Three posts carry a steel bridge above the floor plate of a parcel robot; a column with a loaded head stands on the bridge. Datum: the post's centre on top of the floor plate, which is 15 mm mild steel.
- The bridge's underside is 112 mm up.
- The bridge has countersunk holes for M8 screws at 16 mm either side of the centre. The screws reach 12 mm below it.
- On two of the posts a 6 mm dowel on the centre locates the bridge and reaches 9 mm below it.
- The bridge brings 500 N of weight and a tipping moment of up to 110 N·m; the posts stand at least 228 mm apart across the tipping line.
- At one post, across the line of screws, a motor stands 19 mm from the centre on one side and an electronic unit 25 mm on the other. At each of the other two, on the side toward the wheel, a fixed plate of the suspension stands 16 mm from the centre and an arm of the drive 17 mm.
- Indoor use. 2,400 a year.

The load is small. Tipping puts 110/0.228 = 480 N on one post, and even with the whole 500 N of weight added that is under 1 MPa on the section. So the screws and the joint to the floor set the size, not strength.

Bright flat bar, 50 x 25 mm in S235, only needs sawing to 112 mm, and it welds to the floor plate. The 50 mm width takes two M8 threads 32 mm apart with the dowel hole between them, and leaves 5 mm of steel outside each thread. The 25 mm thickness leaves 8.5 mm on each side of a thread and stays clear of the motor by 6.5 mm, of the drive's arm by 4.5 mm and of the suspension's plate by 3.5 mm.

The threads are 15 mm deep for 12 mm of screw. The dowel hole is full size for 11.5 mm, so the pin never bottoms. The post without a pin has the hole too, so all three are alike. Threads and dowel hole are cut after welding, because the weld's heat pulls the posts out of place.

CAD program (CadQuery, mm):

```python
"""Frame post."""

import cadquery as cq

FLOOR_Z = 15
FLOOR_T = 15
DECK_Z = FLOOR_Z + FLOOR_T
BRIDGE_Z = 142
POST_W, POST_T, POST_SCREW = 50, 25, 16
PITCH = {3: 0.5, 4: 0.7, 5: 0.8, 6: 1, 8: 1.25}
CORE = {3: 2.5, 4: 3.3, 5: 4.2, 6: 5, 8: 6.8}


def turned(points):
    """A body of revolution about Z from corners (diameter, z)."""
    return cq.Workplane("XZ").polyline([(d / 2, z) for d, z in points]).close().revolve(360, (0, 0), (0, 1))


def tapped(d, depth):
    """A blind thread down from z = 0, drilled three pitches deeper."""
    floor = depth + 3 * PITCH[d]
    return turned([(0, 0), (d, 0), (d, -depth), (CORE[d], -depth), (CORE[d], -floor), (0, -floor - 0.3 * CORE[d])])


height = BRIDGE_Z - DECK_Z
screw = tapped(8, 15)
dowel = turned([(0, 0), (6, 0), (6, -11.5), (5.8, -11.5), (5.8, -12), (0, -13.7)])

result = (
    cq.Workplane("XY")
    .box(POST_W, POST_T, height, centered=(True, True, False))
    .edges("|Z")
    .fillet(1)
    .cut(screw.translate((-POST_SCREW, 0, height)))
    .cut(screw.translate((POST_SCREW, 0, height)))
    .cut(dowel.translate((0, 0, height)))
)
```
